- This is the front right leg of a welded machine frame. It also carries the lower part of the starter box.
- Datum: the frame's outer corner at floor level; x inward along the front, y inward along the side, z up.
- Below: a foot plate 63 x 63, top at z 8, with an M12 floor anchor at x 36, y 36. Its 24 washer and a spanner need room.
- Above: two frame members meet at the corner, undersides at z 235, each 40 wide along its outer side.
- In front: the box takes M5 screws at x 39, z 174; x 22, z 226; and x 52, z 226. Around each screw a rubber washer, 16 across, must seat fully on the leg.
- Load: 1,400 N down, if the machine rests on two diagonal feet.
- Dry, abrasive dust.
- Quantity: 30 a year.

Two outer faces, with room for an anchor between them, call for an angle. I use 63 x 63 x 6 in S235, sawn square to 227, which fills the height between foot and frame. It is welded at both ends and painted. At the top, the front wall is welded from inside only: the upper rubber washers reach z 234, 1 below the joint, and a bead on the front face would keep them from seating.

The starter box sets the width. Its farthest screw is 52 from the corner, and the rubber washer round it reaches 60. A face of 63 leaves 3 beyond that; a 50 angle would end short of the screw's axis.

The load asks for little: 1,400 N on 720 mm² is 2 MPa. The 6 mm wall is useful for the threads, since it gives an M5 screw seven turns without nuts behind the leg.

The anchor stands 30 from each inner face, so its washer has 18 to spare. The three M5 holes are drilled before welding, while the angle is still a loose bar.

CAD program (CadQuery, mm):

```python
"""Starter leg.

The origin is the frame's outer corner on top of the foot plate, at z 8 of the brief.
Here x runs inward along the side and y inward along the front: the brief's x and y change places.
"""

import cadquery as cq

FRAME_W, FRAME_D, FRAME_TOP = 1250, 1050, 310
CHANNEL_H = 75
LEG_W, LEG_T, FOOT_T = 63, 6, 8
LEG_L = FRAME_TOP - CHANNEL_H - FOOT_T
BOX_GAP = 1.5
BOX_AT = cq.Vector(573, -FRAME_D / 2 - BOX_GAP, FRAME_TOP - 160)
ROW_Z = 76
DIN_RAIL_HOLES = (-30, 0, 30)
RAIL_SCREWS, EARTH_STUDS = [(x, ROW_Z) for x in DIN_RAIL_HOLES[1:]], [(x, 141) for x in (-37, 37)]
BOX_SCREWS = [(-22, 118), (22, 118), (13, 24)]  # two into the front member and one into the leg, each with a large washer on the wall
BOX_HOLES = EARTH_STUDS + BOX_SCREWS + RAIL_SCREWS
ON_LEG = BOX_HOLES[4:]


def make_leg():
    return (
        cq.Workplane("XY")
        .polyline([(0, 0), (LEG_W, 0), (LEG_W, LEG_T), (LEG_T, LEG_T), (LEG_T, LEG_W), (0, LEG_W)])
        .close()
        .extrude(LEG_L)
    )


def make_starter_leg():
    # M5 for the starter
    holes = (
        cq.Workplane("YZ")
        .pushPoints([(FRAME_W / 2 - BOX_AT.x - x, BOX_AT.z + z - FOOT_T) for x, z in ON_LEG])
        .circle(5 / 2)
        .extrude(LEG_T)
    )
    return make_leg().cut(holes)


result = make_starter_leg()
```
